- Holds a thin sheet guard beside two spinning wheels on a disc launcher.
- Datum: the front arm's centre, the arms' underside, and the arms' outer ends.
- Two arms, 20 mm square, 170 mm apart front to rear. Each takes a vertical M3 screw 6.5 mm in from its end.
- The guard's inner face is upright, 2 mm outside the arm ends. Its holes are 9 mm up, at 110 and 50 mm ahead of the datum, and 22 and 145 mm behind it.
- The wheels turn over this place, their undersides 23 mm above the datum.
- Load: a hand pushes with 20 N, at worst at the front end.
- Vibration from the wheels; one a year.

One neighbour needs a level face and the other an upright one, so I choose an angle: 20 × 15 × 1.5 mm in 6063. The 15 mm leg lies under the arms, and the 20 mm leg stands outside their ends with the guard screwed on. It ends 18.5 mm above the arms' underside, 4.5 mm below the wheels.

The rail is 307 mm long and reaches 117 mm ahead of the front arm, 7 mm past the foremost guard screw. A push of 20 N there bends it by 20 × 117 = 2340 N mm. At the arm's screw hole the section modulus is about 73 mm³, so the stress is 32 N/mm².

It is sawn and drilled in a jig. The guard screws stay clear of the arms, so that their nuts can be reached from inside.

The model, in build123d:

```python
"""Guard rail.

The origin is the outer corner of the angle's heel at mid-length: 2 mm outside the arms' ends, 1.5 mm below their underside
and 36.5 mm behind the front arm's centre. x points up, y in along the arms, z to the front.
"""

from collections import namedtuple
from build123d import *

X, Y, Z = Vector(1, 0, 0), Vector(0, 1, 0), Vector(0, 0, 1)
LEFT = -1
RIGHT = 1
SIDES = (LEFT, RIGHT)
Section = namedtuple("Section", "kind w h wall", defaults=(0, 0))
THIN = 0.91
EDGE = 0.4  # overrun of a hole's cutter at each end
CLEARANCE = {3: 3.4, 4: 4.5, 6: 6.6}
PITCH = {3: 0.5, 4: 0.7, 5: 0.8, 6: 1, 8: 1.25}
NUT = {3: (5.5, 2.4, 4), 4: (7, 3.2, 5), 5: (8, 2.7, 0), 6: (10, 5.2, 7), 8: (13, 6.8, 9.2)}  # across flats, height, height with nylon ring
SCREW_LENGTHS = {3: (8, 10, 12, 16, 20, 25, 30, 35, 40, 45), 4: (30, 50), 6: (30,)}
BEAM = Section("angle", 20, 15, 1.5)
GAUGE = 8.5  # hole line from the heel of an angle
LIFT_BOLT_X = 7
ARM = Section("box", 20, 20, 1.2)
ARM_Z = 435
ARM_Y = (-100, 70, 350)
ARM_TOP, ARM_BOTTOM = ARM_Z + ARM.h / 2, ARM_Z - ARM.h / 2
GUARD_X = 288
GUARD_RAIL_Y, GUARD_HOLES, GUARD_HOLE_Z = (-217, 90), (-210, -150, -78, 45), 434


def place(origin, x, y):
    """A piece's origin and its own x and y, in the product."""
    return Location(Plane(origin, x_dir=x, z_dir=x.cross(y)))


def upright(origin, z, x=None):
    """The place of a round piece by its axis."""
    return Location(Plane(origin, z_dir=z, x_dir=x))


def mid(span):
    return (span[0] + span[1]) / 2


def extent(span):
    return span[1] - span[0]


GUARD_RAIL_AT = place((GUARD_X, mid(GUARD_RAIL_Y), ARM_BOTTOM - BEAM.wall), Z, -X)
Bolt = namedtuple("Bolt", "at way grip size length nut button sleeves", defaults=[False, ()])
Sleeve = namedtuple("Sleeve", "at way size long")


def bolt(at, way, grip, size=3, button=False):
    """A screw whose head bears at a point, with a nut beyond the grip."""
    need = round(grip, 1) + NUT[size][2] + PITCH[size]
    return Bolt(Vector(at), way, grip, size, next(n for n in SCREW_LENGTHS[size] if n >= need), True, button)


def screw(at, way, grip, length, size=3):
    """A screw into a tapped hole beyond the grip."""
    return Bolt(Vector(at), way, grip, size, length, False)


def sleeved(bolts, tube, under=0, from_tip=False):
    """Adds a crush sleeve: it goes in through one wall of a tube, so far under the head or short of the tip's end of the grip, and bears on the other."""
    long = round(tube.h - tube.wall, 1)
    mouth = lambda b: (b.at + b.way * (b.grip - under), -b.way) if from_tip else (b.at + b.way * under, b.way)
    return [b._replace(sleeves=(*b.sleeves, Sleeve(*mouth(b), b.size, long))) for b in bolts]


LIFT_SCREWS = [screw((s * LIFT_BOLT_X, ARM_Y[0] - ARM.w / 2, ARM_Z), Y, ARM.w, 30, 4) for s in SIDES]
GUARD_RAIL_BOLTS = [bolt((GUARD_X - GAUGE, y, ARM_TOP), -Z, ARM.h + BEAM.wall) for y in ARM_Y[:2]]
GUARD_BOLTS = [bolt((GUARD_X + THIN, y, GUARD_HOLE_Z), -X, THIN + BEAM.wall) for y in GUARD_HOLES]
LIFT_SCREWS, GUARD_RAIL_BOLTS = (sleeved(bolts, ARM) for bolts in (LIFT_SCREWS, GUARD_RAIL_BOLTS))
BASED = (Align.CENTER, Align.CENTER, Align.MIN)


def profile(section):
    """The section of a length of stock: an angle has its heel, a channel its back at the origin."""
    kind, w, h, wall = section
    with BuildSketch(mode=Mode.PRIVATE) as shape:
        if kind in ("round", "tube"):
            Circle(w / 2)
        else:
            align = {"angle": Align.MIN, "channel": (Align.CENTER, Align.MIN)}.get(kind, Align.CENTER)
            Rectangle(w, h, align=align)
        if kind == "tube":
            Circle(w / 2 - wall, mode=Mode.SUBTRACT)
        elif wall:
            with Locations({"angle": (wall, wall), "channel": (0, wall)}.get(kind, (0, 0))):
                Rectangle(w - (wall if kind == "angle" else 2 * wall), h - 2 * wall * (kind == "box"), align=align, mode=Mode.SUBTRACT)
    return shape.sketch


def clear(at, bolts):
    """Clearance holes for the bolts that pass through the piece."""
    for d, grip in sorted({(CLEARANCE[b.size], b.grip) for b in bolts}):
        with Locations([at.inverse() * upright(b.at - b.way * EDGE, b.way) for b in bolts if (CLEARANCE[b.size], b.grip) == (d, grip)]):
            Cylinder(d / 2, grip + 2 * EDGE, align=BASED, mode=Mode.SUBTRACT)


with BuildPart() as rail:
    extrude(profile(BEAM), extent(GUARD_RAIL_Y) / 2, both=True)
    clear(GUARD_RAIL_AT, GUARD_RAIL_BOLTS + GUARD_BOLTS)

result = rail.part
```
